- Two of these plates hold the two folding blades of a drone's propeller, one above and one below.
- Datum: rotor axis at the plate's middle, blades' pivots at x = ±20 mm.
- Pivots: an M4 screw through a sleeve 7.9 mm across. The sleeve's ends bear on the plates.
- Washers between blade and plate: up to 18 mm across. They need full support, as their friction steadies the blade.
- Motor shaft: its head, 11 mm across and 2 mm high, sits in the middle of one plate.
- Load: each blade pulls outward with about 1 kN at 4,200 rpm, shared by the two plates.
- Outdoors, wet.
- One part number for both places; 96,000 a year.

At 96,000 a year a flat blank from a compound die is the natural choice: outline and holes come out in one stroke, true to each other. I use 6061-T6 sheet, 2 mm thick, level with the shaft's head.

The plate is 60 x 20 mm. It reaches 10 mm past each pivot and 10 mm to each side, so it carries the whole of an 18 mm washer. The ends are rounded to 9 mm.

There are 4.2 mm holes for the screws and an 11.1 mm hole that clears the shaft's head. The second plate doesn't need the large hole, but with it one part serves both places.

The large hole is also the weakest section: 500 N / ((20 - 11.1) x 2) = 28 MPa, low for this alloy. Tumbling takes off the burr that would cut the washers, and black anodising guards against the wet.

The part in build123d (millimetres):

```python
"""Hub plate."""

from build123d import *

SHAFT_HEAD = 11
PIVOT_R = 20
HUB_PLATE_T = 2
HUB_PLATE_W = 20
HUB_PLATE_HOLES = [(0, SHAFT_HEAD + 0.1), (PIVOT_R, 4.2), (-PIVOT_R, 4.2)]

with BuildPart() as plate:
    with BuildSketch():
        RectangleRounded(2 * PIVOT_R + HUB_PLATE_W, HUB_PLATE_W, HUB_PLATE_W / 2 - 1)
        for x, d in HUB_PLATE_HOLES:
            with Locations((x, 0)):
                Circle(d / 2, mode=Mode.SUBTRACT)
    extrude(amount=HUB_PLATE_T)

result = plate.part
```
